- Carries one side of a wall-hung bath mixer and brings it water. Datum: the nominal tile face.
- Behind: a G1/2 female wall socket, its face 8.5 to 13 mm behind the datum. The pipe may lie up to 7.5 mm off the mixer's inlet axis.
- In front: a G3/4 nut engages the last 7 mm, and a flat washer, 24 mm outside and 15 mm bore, seals on the end face 26.4 mm in front of the datum.
- Between them, a thin cover plate with one turn of G3/4 must be able to travel back until its thread is 2 mm from the datum.
- The plumber tightens it with a spanner.
- Load: 100 N down, 187.5 mm in front of the datum. Water at 16 bar test pressure and 80 °C.
- 40,000 a year; mostly hidden, but part of the front end shows when the socket is flush with the tiles.

The ends lie 10 mm off each other, which covers the 7.5 mm error with some to spare. Turning the union sets the position.

A shape with two axes and a cranked waterway suits a cored gravity die casting in brass CC754S, turned and threaded on each axis.

The neck is the weak section. It is 20 mm across with an 11 mm bore, but it shifts 10 mm sideways in 9.2 mm, so square to its run it is only 13.5 mm thick. Its section modulus there is about 327 mm³, and 100 N × 190 mm gives 58 MPa, about half the yield.

G3/4 runs from 2 mm in front of the datum to the end face, so nut and cover plate share one thread. Two cast flats, 21.7 mm apart, take a 22 mm spanner at the wall end of that thread.

The model, in CadQuery:

```python
"""Wall union."""

import cadquery as cq

G12, G34 = (20.955, 1.814), (26.441, 1.814)  # G1/2 and G3/4 of ISO 228: wall end and front end
NIP = 0.2  # squeeze on each face of a flat washer
BLOCK_BACK = 40.5
UNION_BACK, OFFSET = -25, 10
TAIL_END = -6.5
TAIL_BORE = 14
UNION_HEEL, UNION_BORE = 2, 15  # G3/4 runs to the heel, so the cover also meets a wall whose socket is flush
NECK_D, NECK_BORE, NECK_FOOT, NECK_HEAD = 20, 11, TAIL_END - 0.2, UNION_HEEL + 0.5
UNION_AF, UNION_FLATS = 21.7, 10  # cast flats for a 22 mm spanner, which stand clear of the wall
INLET_WASHER = (24, UNION_BORE, 2)  # outside, bore, free thickness; 80 Shore A
NUT_BACK = 19
NUT_L = 13.5
NUT_LIP = 2.5
LIP_Z = NUT_BACK + NUT_L - NUT_LIP - BLOCK_BACK
NIPPLE_T = 2
UNION_FACE = BLOCK_BACK + LIP_Z - NIPPLE_T - INLET_WASHER[2] + 2 * NIP


def chamfered(d, z, size):
    """The end of a shaft at z; a negative size if the shaft lies below it."""
    return [(d - 2 * abs(size), z), (d, z + size)]


UNION_OUT = [*chamfered(G34[0], UNION_FACE, -1.2), (G34[0], UNION_HEEL)]
TAIL_OUT = [*chamfered(G12[0], UNION_BACK, 1.2), (G12[0], TAIL_END)]


def turned(contour):
    """A solid of revolution from (diameter, z) points."""
    points = [(0, contour[0][1]), *((d / 2, z) for d, z in contour), (0, contour[-1][1])]
    return (
        cq.Workplane("XZ")
        .polyline(list(dict.fromkeys(points)))
        .close()
        .revolve(360, (0, 0, 0), (0, 1, 0))
    )


def union_neck(bore=False):
    """The cranked neck between the union's ends, or the waterway in it."""
    foot = cq.Wire.makeCircle(
        (NECK_BORE if bore else NECK_D) / 2,
        cq.Vector(0, -OFFSET, NECK_FOOT),
        cq.Vector(0, 0, 1),
    )
    crank = cq.Vector(0, OFFSET, NECK_HEAD - NECK_FOOT)
    return cq.Workplane(obj=cq.Solid.extrudeLinear(foot, [], crank))


def union_bore():
    head = turned([(NECK_BORE, NECK_HEAD), (UNION_BORE, NECK_HEAD + 3), (UNION_BORE, UNION_FACE)])
    tail = turned([(NECK_BORE, NECK_FOOT), (TAIL_BORE, NECK_FOOT - 3), (TAIL_BORE, UNION_BACK)])
    return union_neck(bore=True).union(head).union(tail.translate((0, -OFFSET, 0)))


def union_flats():
    """What the spanner's two flats take off the large end."""
    x = UNION_AF / 2
    return (
        cq.Workplane("XZ")
        .polyline([(x, 0), (x + 5, 0), (x + 5, UNION_FLATS + 2), (x, UNION_FLATS)])
        .close()
        .extrude(G34[0], both=True)
        .mirror("YZ", union=True)
    )


result = (
    turned([*UNION_OUT, (0, UNION_HEEL - 1)])
    .cut(union_flats())
    .union(turned([*TAIL_OUT, (0, TAIL_END + 1)]).translate((0, -OFFSET, 0)))
    .union(union_neck())
    .cut(union_bore())
)
```
